- It keeps a compression spring straight while the spring snaps a kickstand's leg up or down.
- Datum: centre of a 4 mm dowel in the leg's head, on which this part swings in a slot 2 mm wide.
- The spring's line points up from the dowel. A slotted ring, 17 mm across and 1.2 thick, slot 1.9 x 11.6, carries the spring; its underside sits at 5.2 mm.
- Spring: 11.4 mm inside.
- Above, a cap with a 5.2 mm bore slides on this part. The bore's floor moves between 29.9 and 34.7 mm, its mouth 11.5 mm lower.
- An 8 mm pivot pin, 8.5 mm from the dowel, passes below: from 110° off the spring's line on one side, through 180°, to 122° on the other. Never touch it.
- Load: 230 to 440 N, greased.
- 200,000 a year.

The slot is 2 mm wide, so the part is a flat blank: C45 strip, 1.5 mm thick, pierced, blanked, hardened and coated.

The eye has a 4.2 mm hole and a 4 mm outer radius, which leaves a 1.9 mm web, wider than the strip is thick. Nominally it passes 0.5 mm from the pivot pin. A straight flank from eye to shoulder would come nearer when the part swings, so the flanks are hollow. Both are alike, and the part fits either way round.

Shoulders 16.4 mm wide carry the ring. Between the ring's slot and their own rounded corners they bear over about 2 x 2 x 1.5 = 6 mm², or 73 MPa at 440 N, which is one reason to harden them.

Above them a 10.8 mm stem fills the spring's bore with little play, then narrows to a 4.8 mm tongue for the cap. The tongue ends at 29 mm: 0.9 mm short of the bore's floor at the tightest point, and still 5.8 mm inside at the longest.

The model, in CadQuery:

```python
"""Spring guide."""

from math import atan2, cos, degrees, radians, sin
import cadquery as cq

SEAT_Y, SEAT_HEIGHT = 2.5, 38.3  # the floor of the cap's bore, from the pivot pin; the cap rocks about it
LEAN = 20
CRANK = 8.5
CRANK_ANGLE = 42
GUIDE_T, GUIDE_WIDTH, GUIDE_EYE_R, GUIDE_HOLE, GUIDE_SEAT, GUIDE_SHOULDER = 1.5, 16.4, 4, 4.2, 5.2, 1.6
STEM_WIDTH, STEM_SHOULDER, TONGUE_WIDTH, STEM_LENGTH = 10.8, 17.5, 4.8, 29


def polar(r, angle):
    """A point r away, so many degrees from the second axis toward the first."""
    return (r * sin(radians(angle)), r * cos(radians(angle)))


PARKED_PIN = polar(CRANK, CRANK_ANGLE + LEAN)
PARKED_TILT = degrees(atan2(SEAT_Y - PARKED_PIN[0], SEAT_HEIGHT - PARKED_PIN[1]))  # of the guide

# Its eye rides on the guide pin, its shoulders carry the spring's seat, its tongue slides in the cap
wing, stem, tongue = (GUIDE_WIDTH / 2, GUIDE_SEAT - GUIDE_SHOULDER), STEM_WIDTH / 2, TONGUE_WIDTH / 2
facing = 180 - CRANK_ANGLE - LEAN + PARKED_TILT  # where the eye faces the pivot pin when the leg is parked
touch = polar(GUIDE_EYE_R, facing)

half = (
    cq.Workplane("XY")
    .moveTo(0, -GUIDE_EYE_R)
    .threePointArc(polar(GUIDE_EYE_R, (180 + facing) / 2), touch)
    # the flank is hollow, so that it comes no nearer to the pivot pin than the eye does
    .tangentArcPoint(wing, relative=False)
    .lineTo(wing[0], GUIDE_SEAT)
    .lineTo(stem, GUIDE_SEAT)
    .lineTo(stem, STEM_SHOULDER - 3)
    .lineTo(tongue, STEM_SHOULDER)
    .lineTo(tongue, STEM_LENGTH)
    .lineTo(0, STEM_LENGTH)
    .close()
    .extrude(GUIDE_T)
)
half = (
    half.edges("|Z")
    .edges(cq.selectors.BoxSelector((1, GUIDE_SEAT + 1, -1), (GUIDE_WIDTH, STEM_LENGTH + 1, GUIDE_T + 1)))
    .fillet(1.5)
)
half = (
    half.edges("|Z")
    .edges(cq.selectors.BoxSelector((1, 0, -1), (GUIDE_WIDTH, GUIDE_SEAT + 1, GUIDE_T + 1)))
    .fillet(0.4)
)

result = (
    half.mirror("YZ", union=True)
    .faces(">Z")
    .workplane(origin=(0, 0, 0))
    .hole(GUIDE_HOLE)
)
```
